This part hangs a joystick's mechanism under a bracket and keeps its ball pivot from lifting out. With the pivot's centre as datum and z up, the mechanism's 56 mm square body ends at z = 4 mm with 2.4 mm pilot bores at (±20.5, ±20.5), while the bracket above has M4 threads at (±20, ±41.5) and a 50 mm square window. The pivot is a 15 mm ball, trimmed to 14.8 mm round its waist and cut flat at z = 5.2; it and the shaft's 9.4 mm collar, which sits on the flat, tilt up to 10.5 degrees. A player may push with 100 N sideways at z = 58.7, indoors, and 3,000 are made a year.

One flat plate can do both jobs if its centre hole is smaller than the pivot. At 14 mm, the 14.8 mm waist can't pass, and the pivot is caught after lifting about 1.3 mm. The tilted pivot's top edge still clears the hole by 0.7 mm.

The push makes a moment of 100 N x 52.8 mm at the bracket. Across screws 40 mm apart, two to a side, that is 66 N a screw, which is light for M4.

The plate is S235 steel, 1.9 mm thick, 95 x 53 mm, with at least 3.7 mm of metal outside every M4 hole. Those holes are 4.5 mm. The body's four are 3.4 mm, for 2.9 mm tapping screws whose heads sit inside the bracket's window.

It is laser cut, tumbled to take off the burrs, and zinc plated. Corners are rounded to 4 mm.

The model, in CadQuery:

```python
"""Mounting plate. Here z = 0 is its underside, 4 mm above the pivot's centre."""

import cadquery as cq

STEEL = 1.9
M3_CLEAR = 3.4
M4_CLEAR = 4.5
PLATE_W, PLATE_L, PLATE_HOLE = 53, 95, 14
LEVER_SCREWS = [(x, y) for x in (-20, 20) for y in (-41.5, 41.5)]
BODY_SCREWS = [(x, y) for x in (-20.5, 20.5) for y in (-20.5, 20.5)]

plate = (
    cq.Workplane("XY")
    .box(PLATE_W, PLATE_L, STEEL, centered=(True, True, False))
    .edges("|Z")
    .fillet(4)
    .faces(">Z")
    .workplane(origin=(0, 0, STEEL))
    .hole(PLATE_HOLE)
    .pushPoints(LEVER_SCREWS)
    .hole(M4_CLEAR)
    .faces(">Z")
    .workplane(origin=(0, 0, STEEL))
    .pushPoints(BODY_SCREWS)
    .hole(M3_CLEAR)
)

result = plate
```
